Carry at least 100 open 1.5 ml tubes in a vacuum centrifuge at 1,725 rpm, with 250 g or more at each tip. The tubes slope, tips outwards. Each is 10.8 mm thick under a 13 mm rim, reaches 38 mm below it and weighs 1.75 g half full; its open cap stands up beside the rim.

Datum: spindle axis, and the face on which the hub's flange sits, z up. The plastic hub has a 27 mm spigot passing down through the rotor and six 3 mm rivets on radius 21. Three M4 screws on radius 56 hold feet for standing on the bench; they end at z −24, and the tips must stay above that.

The chamber wall is at radius 151, its floor at z −40, a central dome of radius 47 at z −18 and the lid at z 88. Acid vapour and drops reach every face. We need 1,000 a year.

One 4 mm sheet of aluminium 5052-H32 is laser cut and its six wings are bent up 35°. This alloy bends without cracking, and a PTFE coat keeps the acid off. The six equal wings balance one another.

Each wing has rows of 4, 5, 6 and 7 holes, 132 in all. They are 11.1 mm, to leave room for the coat, with a small countersink to lead the tube in. The pitch of 15 mm clears the 13 mm rims, and 17 mm between rows makes room for the open caps.

The first row starts 14 mm up the wing. Its tips then lie at 92 mm radius, which gives 306 g, and about 1 mm above the bench. The outermost tips clear the chamber wall by about 9 mm.

The first row is also the weakest section, with 31 mm of metal left. About 3.7 N m bends it there, or 45 MPa. The PTFE is baked on at about 380 °C, which anneals the sheet, so the yield to count on is the soft temper's 65 MPa, not the 160 MPa of H32. The stress is about 70% of that: the wings hold, but with little to spare.

The part in FreeCAD (millimetres):

```python
"""Rotor."""

import FreeCAD as App
import Part
from FreeCAD import Vector
from math import cos, radians, sin, tan

T = 1.5  # flange()'s default thickness, not used here: this sheet is ROTOR_T; a bend's inner radius is one thickness


def ring(r, count, start=0):
    return [(r * cos(radians(start + 360 * k / count)), r * sin(radians(start + 360 * k / count))) for k in range(count)]


ROTOR_T = 4
ROTOR_FLAT = 56
WING = 75
WING_ANGLE = 35
TUBE_HOLE, TUBE_PITCH, ROW_PITCH, FIRST_ROW, ROWS = 11.1, 15, 17, 14, (4, 5, 6, 7)  # 1.5 ml tube hole, with room for the coat
LEAD_IN = 0.5
ROTOR_FEET = ring(56, 3)
ROTOR_FOOT_HOLE = 4.5
HUB_R = 13.5
RIVETS = ring(21, 6, 30)
X = Vector(1, 0, 0)
Y = Vector(0, 1, 0)
Z = Vector(0, 0, 1)


def flange(edge, out, up, width, length, t=T, angle=90):
    """A bend and its leg. edge: the middle of the sheet's edge, on the inner face; out: away from the sheet; up: the side that it bends to."""
    along = out.cross(up)
    centre = edge + up * t
    side = along * (width / 2)
    corners = [edge - side, edge + side, edge + side - up * t, edge - side - up * t]
    section = Part.Face(Part.makePolygon(corners + corners[:1]))
    bent = section.revolve(centre, along, angle)
    if length:
        leg = section.extrude(out * length).rotated(centre, along, angle)
        bent = bent.fuse(leg).removeSplitter()
    return bent


WING_PLANE = App.Placement(Vector(0, ROTOR_FLAT, ROTOR_T), App.Rotation(X, WING_ANGLE)) * App.Placement(Vector(0, 0, -ROTOR_T), App.Rotation())
TUBE_PLACES = [((k - (n - 1) / 2) * TUBE_PITCH, FIRST_ROW + row * ROW_PITCH) for row, n in enumerate(ROWS) for k in range(n)]

root = ROTOR_FLAT * tan(radians(30)) - 1.5
tip = root + WING * cos(radians(WING_ANGLE)) * tan(radians(30)) + 1

# The wing is drawn flat, then placed on its plane
outline = [Vector(-root, 0, 0), Vector(root, 0, 0), Vector(tip, WING, 0), Vector(-tip, WING, 0)]
wing = Part.Face(Part.makePolygon(outline + outline[:1])).extrude(Vector(0, 0, -ROTOR_T))
tip_corners = [e for e in wing.Edges if e.BoundBox.YMin > WING - 0.1 and e.BoundBox.ZLength > ROTOR_T / 2]
wing = wing.makeFillet(4, tip_corners)

tube_hole = Part.makeCylinder(TUBE_HOLE / 2, 2 * ROTOR_T - LEAD_IN, Vector(0, 0, -2 * ROTOR_T))
lead_in = Part.makeCone(TUBE_HOLE / 2, TUBE_HOLE / 2 + LEAD_IN, LEAD_IN, Vector(0, 0, -LEAD_IN))
tube_hole = tube_hole.fuse(lead_in)
wing = wing.cut([tube_hole.translated(Vector(x, y, 0)) for x, y in TUBE_PLACES])

wing = wing.transformed(WING_PLANE.toMatrix())
wing = wing.fuse(flange(Vector(0, ROTOR_FLAT, 0), Y, Z, 2 * root, 0, ROTOR_T, WING_ANGLE)).removeSplitter()

hexagon = [Vector(x, y, 0) for x, y in ring(ROTOR_FLAT / cos(radians(30)), 6)]
rotor = Part.Face(Part.makePolygon(hexagon + hexagon[:1])).extrude(Vector(0, 0, -ROTOR_T))
holes = [Part.makeCylinder(HUB_R - 0.04, ROTOR_T, Vector(0, 0, -ROTOR_T))]  # the hub's tapered spigot is pressed in, and centres itself
for places, d in ((RIVETS, 3.1), (ROTOR_FEET, ROTOR_FOOT_HOLE)):
    for x, y in places:
        holes.append(Part.makeCylinder(d / 2, ROTOR_T, Vector(x, y, -ROTOR_T)))
rotor = rotor.cut(holes)
rotor = rotor.multiFuse([wing.rotated(Vector(0, 0, 0), Z, 60 * k) for k in range(6)]).removeSplitter()

result = rotor
Part.show(result)
```
